Upper shell of a walking robot's left foot, in plain view. Datum in mm: floor z 0; ankle roll axis along y at x 0, z 13.5; x outward, toe toward −y.
- Sole plate: top edge at z 5, outline 46.6 wide about x 6, y −46 to 30, with a lip 1.4 high, 1.8 in from the edge. Its screw posts end at z 13.5, at (−9.5, −26), (21.5, −26), (−5, 20) and (17, 20), with seats 4.3 or more across and 2 mm screws from below.
- Ankle block: x ±15, y ±12, down to z 7.4. The shoe is lowered over it, with its pivots and the servo already on, before the shin and the sole are fitted. It rolls 25° each way.
- Its pivots, 7.8 across, reach from y ±12.4 outward. Saddles on the sole, 11 wide, carry their lower halves.
- Servo on the sole: x −6 to 17, y −39.6 to −15.6, top at z 19.5. Stall torque 0.33 N m.
- A flat lead, 3.4 × 1.1, swings from the ankle to the servo on the inner side. Its plug sits on the servo's top about x 13, up to z 21, and the wires leave it toward the toe at y −33.8. No pull may reach the plug.
- Shin: its cheeks, x ±15.6 to 19.6, straddle the ankle block and turn about y 0, z 30.5, up to 40° toward the toe and 50° toward the heel while the foot is square to it.
- It kicks balls and falls over; 20,000 a year.

The ankle has to stand and roll within the foot, so the shoe is a toe cap and a heel with a valley between them. The valley is 25.2 mm wide, 0.6 mm clear of the ankle block at each end, and flares upward so that the shin can lean. An opening in its floor lets the block through.

White ABS, injection moulded with 1.6 mm walls, gives the smooth outside. The shell follows the sole's outline and rises to about 33 mm, which covers the servo. Thick roots would leave sink marks on it, so the ribs under the toe cap are just under 1 mm thick where they meet the wall, about 60% of it; at 1.5 mm they would show. The rib that clamps the lead is as thin, and squeezes it from 1.1 to 0.9 mm over 0.8 mm of its length. The bosses are 4.4 mm across at the wall and would show if they were solid there, so their pilot holes run on up to it. That still leaves 1.5 mm round each hole, and to make up for this a groove 0.5 mm deep and about 1 mm wide runs round each boss in the wall, which is 1.1 mm thick there.

The pivots are held between two pieces: the sole's saddles carry them from below, and half bores in the shoe close over them. This way the ankle can be laid in without threading anything. Two ribs under the toe cap press on the servo's case by 0.04 mm, and keep it down when the motor stalls.

Four bosses with 0.9 mm spigots meet the sole's posts, so no screw shows from above. An arch in the back of the toe cap leaves the swinging lead free.

The model, in FreeCAD:

```python
"""Shoe left."""

import math
import FreeCAD as App
import Part
from FreeCAD import Vector

ANKLE_Z = 13.5  # ankle roll above the floor
WALL = 1.6
DRAFT = 0.6
PLAY = 0.1  # between pieces that are fixed to each other
LEAD_IN = 0.3
CRUSH = 0.04
SERVO_W, SERVO_H = 12, 24
SOCKET_Y = -13
SOCKET_Z = -3.5
PLUG_W = 5.6
PLUG_L = 5.4
PLUG_END = PLUG_L / 2 - SOCKET_Z  # the plug's wires leave here, toward the servo's bottom
SEAT = SERVO_H / 2 + PLAY  # the faces that hold the servo along its axis
NIP = SERVO_W / 2 - CRUSH  # ribs that clamp the servo, so that its case can't rock
PINCH = 0.9  # the gap that a lead is clamped in, so that no pull reaches its plug
GRIP, GRIP_RIB = SERVO_W / 2 + PINCH, (PLUG_END + 0.25, PLUG_END + 1.8)  # the rib that does so on the servo's flank
CHEEK_IN = 15.6
BORE = 8
SPIGOT = 0.9
BIG_PILOT = 1.6
BIG_BOSS = 4.2
ANKLE_R = 12
SHOE_OUT, SHOE_MID = 6, -4  # the shoe's widest place
SHOE_HALF, TOE, HEEL, TOE_FULL, HEEL_FULL = 23.3, 42, 34, 3.5, 3
SOLE_TOP = 5
SHOE_WALL_TOP, SHOE_RISE, SHOE_POWERS = 9, 24.3, (2.5, 2.5, 2.3)
VALLEY, VALLEY_Z, VALLEY_X = 12.6, 9.5, 15.5
FLARE_Z, FLARE = 22, 7.5  # the valley opens upward for the shin to lean in
ROLL_SERVO_Y = -(ANKLE_R + CHEEK_IN)
SADDLE = 5.5
LEAD_ARCH = [(-4.5, -9.5, 0), (-5.7, 12.2, 1), (-10.4, 12.2, 2), (-14, 5.5, 6), (-14.8, -9.5, 0)]  # from the roll axis, in the toe cap's back
SHOE_SCREWS = [(SHOE_OUT + x * side, y) for x, y in ((15.5, -26), (11, 20)) for side in (-1, 1)]
RELIEF, RELIEF_W = 0.5, 1  # depth and width of the groove in the wall round each boss, against sink marks


def spline(points, start, end):
    """A cubic spline through the points at parameters 0, 1, 2 and so on, with these derivatives at its ends."""
    count = len(points)
    steps = [start, *(b - a for a, b in zip(points, points[1:])), end]
    bends = [(b - a) * 6 for a, b in zip(steps, steps[1:])]
    pivots = [2.0] + [4.0] * (count - 2) + [2.0]
    # Solve for the second derivatives at the points
    for i in range(1, count):
        bends[i] = bends[i] - bends[i - 1] * (1 / pivots[i - 1])
        pivots[i] -= 1 / pivots[i - 1]
    bends[-1] = bends[-1] * (1 / pivots[-1])
    for i in reversed(range(count - 1)):
        bends[i] = (bends[i] - bends[i + 1]) * (1 / pivots[i])
    inner = [p - b * (1 / 6) for p, b in zip(points[1:-1], bends[1:-1])]
    poles = [points[0], points[0] + start * (1 / 3), *inner, points[-1] - end * (1 / 3), points[-1]]
    curve = Part.BSplineCurve()
    curve.buildFromPolesMultsKnots(poles, [4] + [1] * (count - 2) + [4], [float(k) for k in range(count)], False, 3)
    return curve


def section(z, half, near, far, near_full, far_full):
    """One row's outline. A fullness of 2 is an ellipse, 5 nearly square."""
    edges = []
    for depth, power in ((-near, near_full), (far, far_full)):
        turns = [k * math.pi / 400 for k in range(401)]
        rise = [abs(math.sin(t)) ** (2 / power) if 0 < k < 400 else 0 for k, t in enumerate(turns)]
        fine = [Vector(half * math.copysign(abs(math.cos(t)) ** (2 / power), math.cos(t)), depth * r, z) for t, r in zip(turns, rise)]
        run = [0]
        for a, b in zip(fine, fine[1:]):
            run.append(run[-1] + (b - a).Length)
        points = [fine[0]]
        for k in range(1, 16):
            s = run[-1] * k / 16
            i = sum(r <= s for r in run) - 1
            points.append(fine[i] + (fine[i + 1] - fine[i]) * ((s - run[i]) / (run[i + 1] - run[i])))
        points.append(fine[-1])
        way = Vector(0, math.copysign(run[-1] / 16, depth), 0)
        edges.append(spline(points, way, way * -1).toShape())
    return Part.Wire(edges)


def dome(row, rise, powers):
    """Rows that close a body above this row; powers say how square its width and its two depths run out."""
    z, *sizes = row
    steps = (0.15, 0.3, 0.45, 0.6, 0.72, 0.82, 0.9, 0.95, 0.98, 0.993, 0.999)
    return [(z + rise * t, *(size * (1 - t**p) ** (1 / p) for size, p in zip(sizes, powers)), *sizes[3:]) for t in steps]


def sculpt(rows, step):
    """A smooth solid through the rows, lofted at even steps on curves that never overshoot them."""
    spans = [math.hypot(b[0] - a[0], max(abs(v - u) for u, v in zip(a[1:4], b[1:4]))) for a, b in zip(rows, rows[1:])]
    rates = [[(v - u) / h for u, v in zip(a, b)] for a, b, h in zip(rows, rows[1:], spans)]
    slopes = [rates[0], *([2 * p * q / (p + q) if p * q > 0 else 0 for p, q in zip(a, b)] for a, b in zip(rates, rates[1:])), rates[-1]]
    wires, count = [], round(sum(spans) / step)
    for i in range(count + 1):
        s, k = i * sum(spans) / count, 0
        while k < len(spans) - 1 and s > spans[k]:
            s, k = s - spans[k], k + 1
        t, h = s / spans[k], spans[k]
        row = [(1 + 2 * t) * (1 - t) ** 2 * a + t * (1 - t) ** 2 * h * p + t * t * (3 - 2 * t) * b + t * t * (t - 1) * h * q
               for a, b, p, q in zip(rows[k], rows[k + 1], slopes[k], slopes[k + 1])]
        wires.append(section(*row))
    return Part.makeLoft(wires, True, False, False, 8)


def outline(corners):
    """A face from corners (point, radius)."""
    arcs = []
    for k, (corner, radius) in enumerate(corners):
        back = (corners[k - 1][0] - corner).normalize()
        on = (corners[(k + 1) % len(corners)][0] - corner).normalize()
        half = back.getAngle(on) / 2
        reach = radius / math.tan(half)
        middle = (back + on).normalize() * (radius / math.sin(half) - radius)
        arcs.append((corner + back * reach, corner + middle, corner + on * reach))
    edges = []
    for k, (start, middle, end) in enumerate(arcs):
        edges.append(Part.LineSegment(arcs[k - 1][2], start).toShape())
        if corners[k][1]:
            edges.append(Part.Arc(start, middle, end).toShape())
    return Part.Face(Part.Wire(edges))


def block(boxes, root, tip):
    """Ribs, pads or windows: rectangles (x0, x1, y0, y1) at height root, drawn in by the draft toward tip."""
    solids = []
    for x0, x1, y0, y1 in boxes:
        wires = []
        for z in (root, tip):
            d = abs(z - root) * math.tan(math.radians(DRAFT))
            corners = [(x0 + d, y0 + d), (x1 - d, y0 + d), (x1 - d, y1 - d), (x0 + d, y1 - d), (x0 + d, y0 + d)]
            wires.append(Part.makePolygon([Vector(x, y, z) for x, y in corners]))
        solids.append(Part.makeLoft(wires, True, True))
    return solids


def post(spots, d, start, end, draft=DRAFT):
    """Round posts or holes, d across at height start, which open by the draft toward end."""
    length = abs(end - start)
    way = Vector(0, 0, math.copysign(1, end - start))
    if draft:
        wide = d / 2 + length * math.tan(math.radians(draft))
        return [Part.makeCone(d / 2, wide, length, Vector(x, y, start), way) for x, y in spots]
    return [Part.makeCylinder(d / 2, length, Vector(x, y, start), way) for x, y in spots]


def pilots(spots, mouth, end, d):
    """Cored holes for thread-forming screws, d across half way down, with a lead-in."""
    holes = post(spots, d - abs(end - mouth) * math.tan(math.radians(DRAFT)), end, mouth)
    return holes + post(spots, d, mouth + math.copysign(LEAD_IN, end - mouth), mouth, 30)


def bosses(body, spots, z, depth, d, pilot):
    """The body with the ends of screw bosses: a spigot below z, with a lead-in, and a pilot hole."""
    spigots = post(spots, d, z - SPIGOT + LEAD_IN, z + PLAY, draft=0)
    spigots += post(spots, d - 2 * LEAD_IN * math.tan(math.radians(30)), z - SPIGOT, z - SPIGOT + LEAD_IN, draft=30)
    return body.fuse(spigots).cut(pilots(spots, z - SPIGOT, z + depth, pilot))


def tread(z, inset):
    return z, SHOE_HALF - inset, TOE - inset, HEEL - inset, TOE_FULL, HEEL_FULL


def shoe_body(inset=0):
    """The whole shoe with the valley that the ankle stands in."""
    rows = [tread(SOLE_TOP - 2, inset - 0.06), tread(SHOE_WALL_TOP, inset + 0.12)]
    body = sculpt(rows + dome(rows[-1], SHOE_RISE - inset, SHOE_POWERS), 4).translated(Vector(SHOE_OUT, SHOE_MID, 0))
    body = body.cut(Part.makeBox(100, 100, 10, Vector(-50, -50, SOLE_TOP - bool(inset) - 10)))
    wide, low, high = VALLEY + inset, VALLEY_Z - inset, 2 * SHOE_RISE
    flank = [(wide, low, 2.5 + inset), (wide + 0.2, FLARE_Z, 10 - inset), (wide + FLARE, high, 0)]
    corners = flank + [(-y, z, radius) for y, z, radius in reversed(flank)]
    valley = outline([(Vector(-2 * SHOE_HALF, y, z), radius) for y, z, radius in corners])
    return body.cut(valley.extrude(Vector(4 * SHOE_HALF, 0, 0)))


def shoe_openings():
    low, toe_seat = SOLE_TOP - 1, ROLL_SERVO_Y + SEAT
    openings = block([(-VALLEY_X, VALLEY_X, -VALLEY - 0.3, VALLEY + 0.3)], low, VALLEY_Z + 3)  # the ankle passes through here
    openings += block([(-SADDLE - PLAY, SADDLE + PLAY, toe_seat, -toe_seat)], low, ANKLE_Z)  # for the sole's saddles
    openings.append(Part.makeCylinder(BORE / 2, -2 * toe_seat, Vector(0, toe_seat, ANKLE_Z), Vector(0, 1, 0)))
    return openings[0].fuse(openings[1:])


def lead_arch():
    """The lead to the toe swings here as the ankle rolls, and touches nowhere."""
    arch = outline([(Vector(x, 0, ANKLE_Z + z), radius) for x, z, radius in LEAD_ARCH])
    return arch.extrude(Vector(0, -(0.3 - ROLL_SERVO_Y - SEAT), 0))


def make_shoe_left():
    top = 2 * SHOE_RISE
    # The relief follows the wall's slope
    groove = shoe_body(WALL - RELIEF)
    relief = [solid.common(groove) for solid in post(SHOE_SCREWS, BIG_BOSS + 2 * RELIEF_W, top, ANKLE_Z)]
    room = shoe_body(WALL).fuse(relief)
    room = room.cut(post(SHOE_SCREWS, BIG_BOSS, ANKLE_Z, top))
    # They hold the servo down; like the lead's clamp they are less than 1 thick at the wall, against sink marks
    ribs = block([(1, 15, y - 0.5, y + 0.5) for y in (ROLL_SERVO_Y + 2, ROLL_SERVO_Y + 8)], SHOE_RISE + SHOE_WALL_TOP, ANKLE_Z + NIP)
    edge = ROLL_SERVO_Y - GRIP_RIB[1]
    grip = (-SOCKET_Y - PLUG_W / 2, -SOCKET_Y + PLUG_W / 2, edge, edge + 1.1)  # it clamps the lead where that leaves its plug
    ribs += block([grip], SHOE_RISE + SHOE_WALL_TOP, ANKLE_Z + GRIP)
    room = room.cut(ribs)
    shoe = shoe_body().cut(room)
    shoe = shoe.cut(shoe_openings()).cut(lead_arch())
    for spots, depth in ((SHOE_SCREWS[:2], 12), (SHOE_SCREWS[2:], 10.5)):  # the pilot holes run on up to the wall, at toe and heel
        shoe = bosses(shoe, spots, ANKLE_Z, depth, BIG_BOSS, BIG_PILOT - 0.03)  # narrower half way down, so that their draft leaves the screws their bite
    return shoe.removeSplitter()


result = make_shoe_left()
Part.show(result)
```
